Oil reaches a lift cylinder through a valve block on its side, but there is no room there for a hose to bend. Design the rigid pipe between the block and the hose's end.

Take the port's face as datum; the port looks out horizontally. The cylinder's base reaches 45 mm out from the datum and lies below the port, and the tips of the mast's flanges stand 119 mm out. The cylinder's leak pipe, of 10 mm tube, leaves the same block 35 mm below our port and hangs 57 mm out; it is fitted first, and its lower union is level with ours. The hose's end must hang between the leak pipe and the flange tips, pointing straight down, 105 mm below the port. Both ends have cutting-ring unions for 16 mm tube, which swallow 14 mm each. Flow is 15 l/min, and the relief valve opens at 16 MPa. Nothing moves in service. We need 30 a year.

The pipe is a single elbow: 86 mm out, then 105 mm down. At 86 mm it hangs 33 mm clear of the base, 25 mm clear of the flange tips and 16 mm clear of the leak pipe. The two lower unions, 25 and 19 mm across flats, are only 29 − 12.5 − 9.5 = 7 mm apart, too close for a spanner's jaw. So the lower union is tightened on the bench and the pipe goes in with its hose on; only the upper union is tightened in place. To change the hose, undo the upper union and take both out together.

The unions fix the outside at 16 mm. With a 2 mm wall the bore is 12 mm, and 15 l/min flows at 2.2 m/s, slow enough for a pressure line. At 16 MPa the wall sees 16 × 16/(2 × 2) = 64 MPa, little for stainless 304, which also needs no paint under the cutting rings.

The bend's radius is 40 mm, two and a half diameters. It leaves straight legs of 46 and 65 mm, because a cutting ring only seals on straight, round tube. Hydraulic tube is cut and bent once.

The part in CadQuery (millimetres):

```python
"""Lift pipe."""

import cadquery as cq

RAM_PIPE_FOOT = 470
LIFT_PIPE = (16, 2, 40, -124, 575)

VALVE_FACE = -38


def ram_pipe(d, wall, bend, y, z):
    """It leaves its port at the origin along -y, and turns down."""
    drop = y - VALVE_FACE
    path = (
        cq.Workplane("YZ")
        .moveTo(0, 0)
        .lineTo(drop + bend, 0)
        .tangentArcPoint((drop, -bend), relative=False)
        .lineTo(drop, RAM_PIPE_FOOT - z)
    )
    return cq.Workplane("XZ").circle(d / 2).circle(d / 2 - wall).sweep(path)


result = ram_pipe(*LIFT_PIPE)
```
